- A soft, insulating seat on a processor. It carries a loose buzzer while the aircraft is open for repair.
- Datum: centre of the flight controller, X toward its front corner.
- Processor: body 7 × 7 × 1.5 mm, centred at x 9.4, with leads 1 mm long on all sides.
- Buzzer: a 0.7 g cylinder, 9 mm across and 5.5 mm long, lying on its side along X, centred at (10.6, 2.2). Its two leads are soldered to the flight controller.
- A grommet 4.4 mm across stands at x 18.0; another board begins behind x 3.8.
- The board's two front edges run at 45° and meet at x 20.2.
- Must stay on without screws or clips.
- One per aircraft, 40,000 a year.

The load is under a gram, so this is a piece of self-adhesive foam sheet, blanked on a steel-rule die. The processor's flat top takes the adhesive.

It is 1 mm thick, which keeps the buzzer off a hard face. A hollow of 0.3 mm would take about 0.2 N in soft foam with a modulus of 0.05 MPa; the buzzer weighs 0.007 N and sinks in by less than 0.1 mm. That is too little to stop it from rolling: its two leads do that. The outline runs from x 5.9 to 15 and is 10.8 mm wide, so it lies under the buzzer's whole line of contact, although that is 2.2 mm off centre.

Toward the front the sides close in, roughly along the board's edges, and end 0.8 mm short of the grommet. The corners are rounded by 0.8 mm. The outline is symmetrical, so it cannot be cut left- or right-handed.

The part in build123d (millimetres):

```python
"""Foam pad. X and Y are the brief's; z = 0 is the processor's top, 1.5 mm above the flight controller."""

from build123d import *

FOAM_PLAN = [(15, 2.6), (11.8, 5.4), (5.9, 5.4)]
FOAM_T = 1
FOAM_R = 0.8


def both_sides(half):
    """The whole of an outline that is symmetric about X."""
    return [*half, *((x, -y) for x, y in reversed(half))]


with BuildPart() as pad:
    with BuildSketch() as outline:
        Polygon(*both_sides(FOAM_PLAN), align=None)
        fillet(outline.vertices(), FOAM_R)
    extrude(amount=FOAM_T, dir=(0, 0, 1))

result = pad.part
```
